Coolant and water headers in a cooling cabinet are 170 x 4 mm tubes of 316 stainless. At each side outlet the header has a round hole of 108.3 mm, and a valve or pipe end of 114.3 mm outside diameter has to be joined to it, square to the header, with its weld face 105 mm from the header's axis. The piece in between is what we need: 21 to a cabinet, 4,200 a year. It works at up to 8 bar and is welded at both ends, so a torch must get round each seam.

At 4,200 a year this should be little more than a cut length of stock. I take 114.3 x 3 tube in 316, the same metal as the header. Its bore of 108.3 equals the header's hole, so the branch sits on the header with no ledge inside.

The foot is a saddle, milled from both sides to a diameter of 170.2. On the 170 header that leaves a gap of 0.1, close enough for an even TIG weld. The other end is sawn square at 105 from the header's axis.

Between the two seams, 105 - 85.1 = 20 mm of tube is left at the shortest place and 42 at the sides. The 20 is tight for the torch, but the 105 is given.

At 8 bar the wall's hoop stress is 0.8 x 108.3 / (2 x 3) = 14 MPa. The header's hole, not this tube, is the weak place.

The part in CadQuery (millimetres):

```python
"""Branch. Sits on a pipe that lies along x."""

import cadquery as cq

DN100_OD = 114.3
WALL = 3
PIPE_D = 170
BRANCH_BORE = DN100_OD - 2 * WALL
BRANCH = 105

SADDLE_D = PIPE_D + 0.2

saddle = (
    cq.Workplane("ZY", origin=(PIPE_D / 2, 0, 0))
    .circle(SADDLE_D / 2)
    .extrude(PIPE_D)
)

branch = (
    cq.Workplane("XY")
    .circle(DN100_OD / 2)
    .circle(BRANCH_BORE / 2)
    .extrude(BRANCH)
    .cut(saddle)
)

result = branch
```
